The nozzle of a 20 µL pipette carries the disposable tip, houses the piston's seal and leads air between them. Heights count from the housing's end face.

- Tip: needs a cone Ø4.75 mm at its end, at −115 mm, widening 0.07 mm per mm for at least 7 mm.
- Housing: bore Ø13.2 mm. A hand nut, thread M20 × 1, hole Ø12.4 mm, clamps the nozzle to the end face from below.
- At +5 mm it must offer a flat ring for a Ø12.4 mm spring and a stop collar of Ø6.5 to Ø9.7 mm.
- Seal: a flanged sleeve seats at −19.5 mm, flange Ø5.9 mm, under it a shoulder Ø4.3 × 0.8 mm that keeps the O-ring down, sleeve Ø2.25 mm, reaching 2.7 mm down. An O-ring of 1.5 mm cord goes round it, squeezed 25%.
- A Ø5.4 mm spring stands above the seal. The Ø1.32 mm piston reaches −45 mm.
- A release sleeve slides outside: bore Ø5.8 mm at −103 mm, Ø8.8 mm at −28.5 mm. Above that, its guide ribs run on the nozzle's head: Ø12.2 mm between them at −5 mm, Ø11.9 mm at −19.5 mm.
- Loads: 30 N up on the cone, 40 N down on the ring.
- Ethanol; little trapped air.
- 10,000 a year.

PVDF resists ethanol and is hard enough for tips to be jabbed on all day. The nozzle is injection moulded and drawn along its axis, so that no parting line crosses the cone or the seal's seat, where it would leak.

A flange, Ø18.6 × 2.4 mm, passes the nut's thread and is clamped to the end face. A Ø13.1 mm spigot above it centres the nozzle and ends in the flat ring for spring and stop.

The gland is Ø4.5 mm. Round a Ø2.25 mm sleeve that leaves 1.125 mm for the 1.5 mm cord, a squeeze of 25%. A 30° lead-in guides the ring.

Below, the air bore is kept narrow to trap little air. One core pin 93 mm long would bend, so a pin from each end forms it, and they meet at a waist of Ø1.56 mm. The wall at the cone's end is 1.1 mm; 30 N there is about 2.3 MPa. Outside, the taper stays within the release sleeve's bore.

The model, in CadQuery:

```python
"""Nozzle. Heights count from a plane 10.5 mm above the housing's end face, which lies at CARRIER_END."""

from math import radians, tan
import cadquery as cq

MOUTH = 170.5  # height of z = 0 above the lower end of the fitted tip
CARRIER_END = -10.5
REGISTER_D = 13.2
SEAT_TOP = -5.5
TIP_L = 52
TIP_SEAT = 7
CONE_D, CONE_TAPER, CONE_L = 4.75, 0.07, 10
CONE_Z = TIP_L - TIP_SEAT - MOUTH
FLANGE_D, FLANGE_T, NOZZLE_HEAD_D, NOZZLE_ROOT_D = 18.6, 2.4, 12, 8.3
SEAL_Z = -30
GLAND_D = 4.5
GLAND_H = 2.8
GLAND_LEAD = 0.8
AIR_BORE = [(1.35, 0), (1.08, 28), (0.98, 28.1), (0.78, 47), (0.96, 66), (1.01, 66.1)]  # radius, depth: two stepped pins meet at the waist


# The spigot centres it in the housing and seats the 12.4 mm spring; the gland has a lead-in of 30 degrees
flange, spigot, head, gland, floor = CARRIER_END - FLANGE_T, REGISTER_D / 2 - 0.05, NOZZLE_HEAD_D / 2, GLAND_D / 2, SEAL_Z - GLAND_H
nozzle = (
    cq.Workplane("XZ")
    .polyline([(1.25, CONE_Z), (CONE_D / 2, CONE_Z), ((CONE_D + CONE_TAPER * CONE_L) / 2, CONE_Z + CONE_L), (NOZZLE_ROOT_D / 2, floor - 1.5), (head - 0.2, SEAL_Z),
               (head, flange), (FLANGE_D / 2, flange), (FLANGE_D / 2, CARRIER_END), (spigot, CARRIER_END), (spigot - 0.05, SEAT_TOP - 0.5), (spigot - 0.3, SEAT_TOP),
               (3.35, SEAT_TOP), (3.05, SEAL_Z), (gland + GLAND_LEAD * tan(radians(30)), SEAL_Z), (gland, SEAL_Z - GLAND_LEAD), (gland, floor),
               *[(r, floor - depth) for r, depth in AIR_BORE]])
    .close()
    .revolve(360, (0, 0, 0), (0, 1, 0))
    .faces("<Z")
    .edges(cq.selectors.RadiusNthSelector(-1))
    .fillet(0.3)
)

result = nozzle
```
